The battery and control cabinet of the carrier sit under a sheet-steel lid, 790 mm long and weighing about 10 kg. Once its screws are out, one person lifts it off, often with gloves on. Give it something to hold, one on each side; ten a year.

In cross-section the lid has a flat top at height 1,280, out to 250 mm from the centreline. From there a shoulder slopes down to height 1,187 at 345 mm. The lid is 2 mm thick and stays clean inside, so nothing may pass through it. Allow a pull of 200 N on each side.

Rain must run off, and a sleeve or a branch should not catch on a sharp end.

Since nothing may pierce the lid, the grip is welded on from outside. A long rail is better than a handle: it can be held anywhere along its length, and it spreads the pull over the thin sheet.

It is an angle folded from 3 mm DC01, 490 mm long. The upright leg stands on the sloping shoulder, 275 mm from the centreline. At the top a lip turns 27 mm outward, at height 1,290, only 10 mm above the lid.

The shoulder falls away below the lip, and this makes the room for fingers: 34 mm at the root and about 58 mm at the lip's edge, enough for a glove. A rail on the flat top would have to stand much higher for the same room.

Water runs down the shoulder and out at both ends of the rail. The cut edges are brushed to 0.3 mm, since bare hands will hold them. The lip's two free corners are rounded to 15 mm in the flat blank: square ones would stand out 24 mm from the upright leg, and a sleeve or a branch would catch on them. The rail is powder coated together with its lid.

The part in build123d (millimetres):

```python
"""Rear grip."""

from math import radians, sin, tan
from build123d import *

Z = Vector(0, 0, 1)
CLEAR = {3: 3.2, 4: 4.5, 5: 5.5, 6: 6.6, 8: 9, 10: 11, 12: 13.5, 16: 17.5}
BEND_R = {2: 2, 3: 3, 4: 5, 5: 10, 6: 14, 8: 20}  # inside radius for each thickness
SKIN_T = 2
PANEL_T = 3
EDGE_BREAK = 0.3  # brushed onto the cut edges that a hand meets, on pieces too large to tumble
LEDGE_Z = 1185
LID_Z = 1280
LID_Y = (385, 345, 250)
GRIP_Y = (275, 302)
GRIP_Z = 1290
REAR_GRIP = (1820, 2310)


def outline(*points):
    """A face through the corners (u, v); a third number rounds that corner."""
    corners = []
    for k, point in enumerate(points):
        here = Vector(*point[:2])
        back, on = ((Vector(*points[n % len(points)][:2]) - here).normalized() for n in (k - 1, k + 1))
        if len(point) == 2:
            corners.append([here])
            continue
        half, r = radians(back.get_angle(on)) / 2, point[2]
        corners.append([here + back * (r / tan(half)), here + (back + on).normalized() * (r / sin(half) - r), here + on * (r / tan(half))])
    edges = []
    for corner, following in zip(corners, corners[1:] + corners[:1]):
        if len(corner) == 3:
            edges.append(Edge.make_three_point_arc(*corner))
        if (corner[-1] - following[0]).length > 1e-4:
            edges.append(Edge.make_line(corner[-1], following[0]))
    face = Face(Wire(edges))
    return face if face.normal_at().Z > 0 else -face


def beside(points, t):
    """The line that runs t to the left of an open line."""
    lefts = [Z.cross(Vector(*b) - Vector(*a)).normalized() for a, b in zip(points, points[1:])]
    mitres = [(a + b) / (1 + a.dot(b)) for a, b in zip(lefts[:1] + lefts, lefts + lefts[-1:])]
    return [(p[0] + t * m.X, p[1] + t * m.Y) for p, m in zip(points, mitres)]


def folded(t, points, r=None):
    """The section of a folded sheet whose metal lies to the left of the line through the points."""
    r, other = r or BEND_R[t], beside(points, t)
    left = [(Vector(*b) - Vector(*a)).cross(Vector(*c) - Vector(*b)).Z > 0 for a, b, c in zip(points, points[1:], points[2:])]
    near = [(*p, r + t * turn) for p, turn in zip(points[1:], left)]
    far = [(*p, r + t * (not turn)) for p, turn in zip(other[1:], left)]
    return outline(points[0], *near, points[-1], other[-1], *reversed(far), other[0])


def break_edges(part, t, size):
    """Breaks the cut edges of the sheet piece at hand, on both faces; holes for small screws and clinch nuts stay square. Size 0 leaves it as cut."""
    if not size:
        return
    normals = {}
    for face in part.faces():
        for edge in face.edges():
            normals.setdefault(edge, []).append(face.normal_at(edge @ 0.5))
    square = [edge for edge, pair in normals.items() if pair[0].dot(pair[-1]) < 0.5 and abs(edge.length - t) > 1e-3]
    chamfer([edge for edge in square if not edge.is_closed or 2 * edge.radius > CLEAR[10]], size)


SHOULDER = Vector(0, LID_Y[1] - LID_Y[2], LID_Z - LEDGE_Z - SKIN_T)


def lid_grip(start, end, edge_break):
    """A rail that stands on a lid's shoulder, with a lip for the fingers."""
    root, lip = GRIP_Y
    foot = LID_Z - (root - LID_Y[2]) * SHOULDER.Z / SHOULDER.Y
    with BuildPart() as part:
        extrude(Plane.YZ * folded(PANEL_T, [(lip, GRIP_Z), (root, GRIP_Z), (root, foot)]), (end - start) / 2, both=True)
        fillet(part.edges().filter_by(Axis.Z).group_by(Axis.Y)[-1], 15)  # the lip's free corners, so that no sleeve or branch catches
        break_edges(part, PANEL_T, edge_break)
    return part.part


edge_break = EDGE_BREAK

result = lid_grip(*REAR_GRIP, edge_break)
```
